A camera head swings ±135° between the two cheeks of a fork. This is its lower pivot, and it also holds still the gear that the head's motor walks round. It goes in from outside, when the head is already in place.

Distances from the head's middle, along the pivot:
- Fork cheek: 12 mm bore from 29.2 to 40.5, then a 27.4 mm recess 2.5 deep, with two M2 threads on a 21.5 mm circle.
- Two lip seals for a 12 mm shaft, 22.9 to 28.9.
- Ball bearing 8 x 16 x 4, 18.7 to 22.7.
- Gear with a 5.5 mm square hole, countersunk on the near side, 14.2 to 18.5. It may lie slightly off centre.
- Plate behind the gear, 12 to 14, with a 6 mm hole on the pivot's axis. It swings with the head.
- Nothing may pass 12.

Torque 0.8 N m. Sewage outside, 10 m of water. 150 a year.

Since it enters from one side, the pin only gets smaller inwards: 11.96 mm in cheek and seals, 7.99 in the bearing, a 5.46 mm square in the gear.

The seals run on it in gritty water. I turn it from 420 stainless, harden it and grind the land and the journal. A short cone between the two opens the seal lips as they slide on.

The square takes the torque with 800 / (0.208 x 5.46³) = 24 MPa of shear. Its shoulder, at 18.5 mm, keeps the gear from creeping outwards.

The gear cannot be seen during assembly, so the end tapers to a 3.5 mm tip that finds the hole and centres it. A second cone leads in the square's corners. The tip ends at 12.4 mm.

Outside, a 27 mm cap, 2 mm thick, lies in the cheek's recess. Two countersunk M2 screws stop it turning, with 0.8 / 0.0215 = 37 N on each.

The model, in OpenSCAD:

```openscad
// Gear trunnion.

$fn = 96;
eps = 0.01;

CLEARANCE = 2.4;  // M2, ISO 273
SUNK_HEAD = 2.24;
SUNK_BELOW = 0.15;
BEARING_BORE = 8;  // 618/8
SLIP = 0.04;
BEARING_FIT = 0.01;
TRUNNION_D = 12;
TRUNNION_SEAT = 40.5;
TRUNNION_CAP = [27, 2];
TRUNNION_PCD = 21.5;
TRUNNION_SQUARE = 5.5;
TRUNNION_POINT = [3.5, 5.3, 1.8, -12.4];  // lower trunnion's point: across at tip and foot, length, level of the tip
PAN_BEARING_Z = 22.7;
PAN_FLOAT = 0.1;
PAN_GEAR_Z = -17.5;
PAN_PILOT = [12.7, 1];

TRUNNION_JOURNAL = BEARING_BORE - BEARING_FIT;
TRUNNION_LAND = TRUNNION_D - SLIP;
TRUNNION_SHOULDER = PAN_BEARING_Z + PAN_FLOAT - TRUNNION_SEAT;
GEAR_TRUNNION_L = TRUNNION_SEAT + TRUNNION_POINT[3];
SQUARE_FOOT = PAN_PILOT[1] - PAN_GEAR_Z - TRUNNION_SEAT;

// Revolves [diameter, z] points about Z.
module turn(points) {
    rotate_extrude()
        polygon([for (p = points) [p[0] / 2, p[1]]]);
}

module countersunk(size, depth, head = SUNK_HEAD) {
    mouth = head * size + 2 * SUNK_BELOW;
    d = CLEARANCE;
    turn([
        [0, eps], [mouth, eps], [mouth, 0],
        [d, (d - mouth) / 2], [d, -depth - eps], [0, -depth - eps]
    ]);
}

// From the journal to the seals' land; a cone leads the lips on. Stations run from the underside of the cap.
trunnion_shoulder = [
    [TRUNNION_JOURNAL, TRUNNION_SHOULDER],
    [10.5, TRUNNION_SHOULDER],
    [TRUNNION_LAND, TRUNNION_SHOULDER + 1]
];

function cap_outline(bevel = 0.3) =
    let (cap = TRUNNION_CAP[0], thick = TRUNNION_CAP[1])
    [[cap, 0], [cap, thick - bevel], [cap - 2 * bevel, thick], [0, thick]];

// Its point finds the pan gear's hole, and a second cone leads the square's corners in.
module gear_trunnion_blank() {
    tip = TRUNNION_POINT[0];
    foot = TRUNNION_POINT[1];
    length = TRUNNION_POINT[2];
    turn(concat(
        [
            [0, -GEAR_TRUNNION_L],
            [tip, -GEAR_TRUNNION_L],
            [foot, length - GEAR_TRUNNION_L],
            [TRUNNION_JOURNAL, length + (TRUNNION_JOURNAL - foot) / 2 - GEAR_TRUNNION_L]
        ],
        trunnion_shoulder,
        [[TRUNNION_LAND, 0]],
        cap_outline()
    ));
}

module flats() {
    flat = (TRUNNION_SQUARE - SLIP) / 2;
    translate([0, 0, -GEAR_TRUNNION_L - eps])
        linear_extrude(GEAR_TRUNNION_L + SQUARE_FOOT + eps)
            difference() {
                circle(d = TRUNNION_D);
                square(2 * flat, center = true);
            }
}

difference() {
    gear_trunnion_blank();
    for (angle = [90, 270])
        rotate([0, 0, angle])
            translate([TRUNNION_PCD / 2, 0, TRUNNION_CAP[1]])
                countersunk(2, TRUNNION_CAP[1]);
    flats();
}
```
